- Side member of a castor frame that carries a child's gait trainer; one runs beside each foot.
- Datum: the middle of its length, on the centre line.
- Castors: swivel axes 352 mm ahead and behind. Each sits on a plate under the rail, with a hexagon nut on top, 19 mm across flats and 10 high, that stands up into the rail.
- Two upright tubes, 31.75 mm across, are welded on top, 68 and 276 mm behind the datum. They are closed at the foot and need venting.
- Load: up to 700 N upward at one wheel, whose contact can lie 22 mm beyond its swivel axis.
- The plates reach 38 mm past each swivel axis, and the rail must cover them.
- Ends: a steel cap, 3 mm thick and of the rail's outline, is welded over each.
- Indoor use, wiped down often, knocked by shoes.
- 300 a year.

The rail has to be low, weldable and flat on top. I saw it from flat-sided steel tube, 63.5 × 31.75 × 2 mm with 12 mm corners. That leaves a flat 39.5 mm wide, enough to seat a 31.75 mm upright, and the round corners are kind to shins. The length is 2 × (352 + 38) = 780 mm.

The worst section is under the front upright: 700 N × 0.44 m = 308 N m. With the vent hole taken out the section modulus is about 3,050 mm³, so the stress is 101 MPa, well under S235's 235.

Two 23 mm holes in the bottom wall clear the castor nuts, which measure 22 mm over their corners. Two 6.5 mm holes in the top wall vent the uprights into the rail during welding.

CAD program (CadQuery, mm):

```python
"""Rail."""

import cadquery as cq

SHEET = 3.04
PLATE_6 = 6.35
PLATE_10 = 9.53
RAIL_LENGTH = 780
RAIL_WIDTH, RAIL_HEIGHT, RAIL_WALL, RAIL_CORNER = 63.5, 31.75, 2, 12
CASTOR_PLATE_LENGTH = 76
CASTOR_SPAN = RAIL_LENGTH - CASTOR_PLATE_LENGTH
RAIL_Y = SHEET + RAIL_LENGTH / 2
ARCH_SPACING = 208
PELVIS_Y = 369
POST_DEPTH = 76.2
POST_Y = PELVIS_Y + PLATE_6 + POST_DEPTH / 2
LIFT_PLATE_Y = POST_Y + POST_DEPTH / 2
BLOCK_HEIGHT = 28
MAST_SIZE = 152.4
MAST_FRONT = LIFT_PLATE_Y + PLATE_10 + BLOCK_HEIGHT
MAST_Y = MAST_FRONT + MAST_SIZE / 2


def holes(points, d, depth):
    """Round holes that start at the points and run along z, downwards if depth is negative."""
    x, y, z = points[0]
    return (
        cq.Workplane("XY", origin=(0, 0, z))
        .pushPoints([(x, y) for x, y, z in points])
        .circle(d / 2)
        .extrude(depth)
    )


bore = (
    cq.Workplane("XY")
    .box(RAIL_WIDTH - 2 * RAIL_WALL, RAIL_LENGTH, RAIL_HEIGHT - 2 * RAIL_WALL)
    .edges("|Y")
    .fillet(RAIL_CORNER - RAIL_WALL)
)

rail = (
    cq.Workplane("XY")
    .box(RAIL_WIDTH, RAIL_LENGTH, RAIL_HEIGHT)
    .edges("|Y")
    .fillet(RAIL_CORNER)
    .cut(bore)
    .cut(holes([(0, way * CASTOR_SPAN / 2, -RAIL_HEIGHT / 2) for way in (-1, 1)], 23, RAIL_WALL))  # room for the castor nuts
    .cut(holes([(0, MAST_Y - RAIL_Y + way * ARCH_SPACING / 2, RAIL_HEIGHT / 2) for way in (-1, 1)], 6.5, -RAIL_WALL))  # vents of the uprights
)

result = rail
```
